The forearm of a small robot arm needs a joining piece between the elbow servo's cradle and the bracket that leads to the wrist. Datum: the elbow axis, x forward, z up, y along the axis (mm).

- The cradle's flat underside lies at z = -14.5. Two M3 screws go through it at y = 0, x = 10 and 26.5.
- The wrist bracket's web is an upright sheet from x = 39.5 to 41.5, between z = -12 and 12. Two M3 screws go through it at y = 0, z = ±8.25.
- The cradle ends at x = 39, so no sheet fits between it and the web.
- The wrist bracket's legs stand 52 apart.
- Bending moment with the elbow servo at stall: up to 1.3 N m.
- The elbow servo lifts this part, so it should be light.
- Indoors, 1,000 a year.

With only 0.5 mm between cradle and web, the joint has to go round: under the cradle, beneath the web's lower edge and up its far side. One bend in 2 mm aluminium sheet does that, laser cut and with no special tool.

The inside of the corner lies at x = 41.5 and z = -14.5, so each leg rests flat on its neighbour. The 2 mm inside bend radius ends at z = -12.5, half a millimetre below the web's edge. A larger radius than 2.5 mm would foul it.

The bracket is 24 mm broad, with round ends about the hole patterns. Each pattern is an 8 mm hole ringed by four of 3.2 mm, of which two take screws.

The weakest section runs across the middle of a hole pattern, where 9.6 mm of width is left. The nearer screw leaves about 0.6 of the moment there: 780 / 6.4 mm³ gives 122 MPa, against a yield strength of about 190 for 5052-H32.

CAD program (CadQuery, mm):

```python
"""L bracket. The inside of the corner lies on the y axis; the long leg runs along x, the short one along z.

The origin is the brief's x = 41.5, z = -14.5, and x points back to the elbow here, against the brief's x.
"""

import cadquery as cq

SERVO_W = 20
SHAFT_OFF = 10  # shaft from the middle of the case
M3_CLEAR = 3.2
SHEET = 2
BEND_R = SHEET  # the tightest bend that the sheet bears
HUB_HOLE, PCD = 8, 16.5  # the bracket pattern: a large hole ringed by four small ones
U_BREADTH = 24
CRADLE_L = 58
HEAD_ROOM = 2.5  # between the cradle's floor and the servo, for screw heads
AXIS_H = SHEET + HEAD_ROOM + SERVO_W / 2
WEB_X = SHAFT_OFF + CRADLE_L / 2 + 0.5  # elbow axis to the forearm's web, just clear of the cradle
L_LONG = WEB_X + SHEET - SHAFT_OFF - PCD / 2  # inside of the L's corner to its patterns
L_SHORT = AXIS_H


def hole_pattern(plane, hub=HUB_HOLE):
    """The bracket pattern."""
    return plane.circle(hub / 2).polarArray(PCD / 2, 0, 360, 4).circle(M3_CLEAR / 2)


def angle_section(leg_x, leg_y):
    """A corner of sheet: the outside of the corner at the origin, the legs along x and y."""
    return [(0, 0), (leg_x, 0), (leg_x, SHEET), (SHEET, SHEET), (SHEET, leg_y), (0, leg_y)]


bracket = (
    cq.Workplane("XZ", origin=(-SHEET, 0, -SHEET))
    .polyline(angle_section(L_LONG + SHEET, L_SHORT + SHEET))
    .close()
    .extrude(U_BREADTH / 2, both=True)
    .edges(cq.selectors.NearestToPointSelector((-SHEET, 0, -SHEET)))
    .fillet(BEND_R + SHEET)
    .edges(cq.selectors.NearestToPointSelector((0, 0, 0)))
    .fillet(BEND_R)
)

for end in (cq.Workplane("XY", origin=(L_LONG, 0, 0)), cq.Workplane("YZ", origin=(0, 0, L_SHORT))):
    bracket = bracket.union(end.circle(U_BREADTH / 2).extrude(-SHEET))
    bracket = bracket.cut(hole_pattern(end).extrude(-SHEET))

result = bracket
```
